The battery of a hire quadcopter rides on a plate over the electronics, and staff must swap it in seconds. The cell is 40 x 18 x 7 mm, lies lengthwise, and is held by two rubber bands stretched across it.

Datum is the plate's centre, y forward. Four standoffs, with M1.4 screws from above, stand at (±12, ±18). Four propellers turn close by: their axes are at (±43.8, ±43.8) and their tips reach 37.5 mm from those axes, so the plate must stay outside those circles.

Cell and video gear together weigh 15.2 g and press down at 40 g in a hard landing. Keep the mass low. The shop has no carbon laminate. 2,000 a year.

I make the plate as long as the cell, 40 mm, and 28 mm wide, so that the screws at x = ±12 keep 1.2 mm of sheet outside their holes. With corners of 2 mm radius it passes the propeller tips by 1.5 mm.

Each long edge has two notches, 3.8 mm wide and 3 mm deep, 15.8 mm apart. The bands hook in there and can't slide along. Between opposite notches 22 mm remains, so the 18 mm cell doesn't cover them.

Two windows of 11.6 x 12 mm save about 0.45 g. The landing load is 0.0152 x 40 x 9.81 = 6 N. Spread over the 36 mm between screws, it makes about 24 N mm at the notches, where 10.4 mm of width is left: 24 / (10.4 x 1.2² / 6) = 10 MPa. Phenolic laminate of 1.2 mm, routed, bears that easily.

The part in build123d (millimetres):

```python
"""Top plate. The cell lies on it, under two rubber bands that hook in the notches."""

from build123d import *

SHEET = 1.2
SCREW_HOLE = 1.6
POST_X = 12
POST_Y = 18
POSTS = [(sx * POST_X, sy * POST_Y) for sx in (1, -1) for sy in (1, -1)]
TOP_WIDTH, TOP_LENGTH, TOP_CORNER = 28, 40, 2
WINDOW_WIDTH, WINDOW_LENGTH, WINDOW_AT = 11.6, 12, 9
NOTCH_AT, NOTCH_WIDTH, NOTCH_DEPTH = 7.9, 3.8, 3
ROUTED_RADIUS = 0.8

with BuildPart() as plate:
    with BuildSketch() as outline:
        RectangleRounded(TOP_WIDTH, TOP_LENGTH, TOP_CORNER)
        with GridLocations(TOP_WIDTH, 2 * NOTCH_AT, 2, 2):
            RectangleRounded(2 * NOTCH_DEPTH, NOTCH_WIDTH, 1.2, mode=Mode.SUBTRACT)
        fillet([v for v in outline.vertices() if abs(v.X) > TOP_WIDTH / 2 - 0.01 and abs(v.Y) < NOTCH_AT + NOTCH_WIDTH], ROUTED_RADIUS)
        with GridLocations(0, 2 * WINDOW_AT, 1, 2):
            RectangleRounded(WINDOW_WIDTH, WINDOW_LENGTH, ROUTED_RADIUS, mode=Mode.SUBTRACT)
        with Locations(*POSTS):
            Circle(SCREW_HOLE / 2, mode=Mode.SUBTRACT)
    extrude(amount=SHEET)

result = plate.part
```
